Cooling water for an outboard's engine has to climb from the pump at the foot of the leg to the cylinder block. Please design the pipe.

Measure x aft from the driveshaft's axis and z up from the pipe's lower end. The pipe starts at x 17, z 0 and ends upright at x 110, z 538. A rubber grommet with a 7.4 mm bore seals the last 7 mm at each end and suits a pipe of about 8 mm.

The driveshaft is 12.7 mm thick, and the leg's bore round it narrows to 24 mm radius. The sideways run must lie in a tray with its floor at z 446. At z 470 the pipe passes upright through a close hole in a gasket.

Flow is about 2 litres a minute at 0.5 bar. Outside the pipe there is exhaust gas and salt water. We build 5,000 motors a year.

The route fixes two square bends, and the tray leaves little height for them. I use copper tube 7.94 mm outside with a 0.8 mm wall, bent on a 16 mm radius. That is twice the diameter, which copper takes readily.

The sideways run is centred at z 452, so the tube lies 1.5 mm above the tray's floor. The upper bend ends at z 468, about 2 mm below the gasket, and the tube goes through it straight.

In the leg the tube is 6.7 mm from the driveshaft and 3 mm from the narrowest bore. The 6.34 mm inside passes 2 litres a minute at about 1 m/s.

The ends are plain, and the grommets squeeze them by 0.5 mm. Copper close to aluminium in salt water is a risk. The rubber at both ends keeps the metals apart there.

The part in CadQuery (millimetres):

```python
"""Water tube."""

import cadquery as cq

JOINT_Z = 228
CYLINDER_Z = 830
WATER_X = 17
WEAR_T = 1.21
IMPELLER_H = 14
WATER_D = 7.938
WATER_BEND = 16
WATER_RUN_Z = 699
JACKET_X = 110
SPLIT = -50
WATER_FOOT = JOINT_Z + WEAR_T + IMPELLER_H + 4
WATER_WALL = 0.8
bore = WATER_D - 2 * WATER_WALL

run_z = WATER_RUN_Z - WATER_FOOT
top_z = CYLINDER_Z + SPLIT + 5 - WATER_FOOT

path = (
    cq.Workplane("XZ")
    .moveTo(WATER_X, 0)
    .lineTo(WATER_X, run_z - WATER_BEND)
    .tangentArcPoint((WATER_BEND, WATER_BEND), relative=True)
    .lineTo(JACKET_X - WATER_BEND, run_z)
    .tangentArcPoint((WATER_BEND, WATER_BEND), relative=True)
    .lineTo(JACKET_X, top_z)
)

result = (
    cq.Workplane("XY", origin=(WATER_X, 0, 0))
    .circle(WATER_D / 2)
    .circle(bore / 2)
    .sweep(path)
)
```
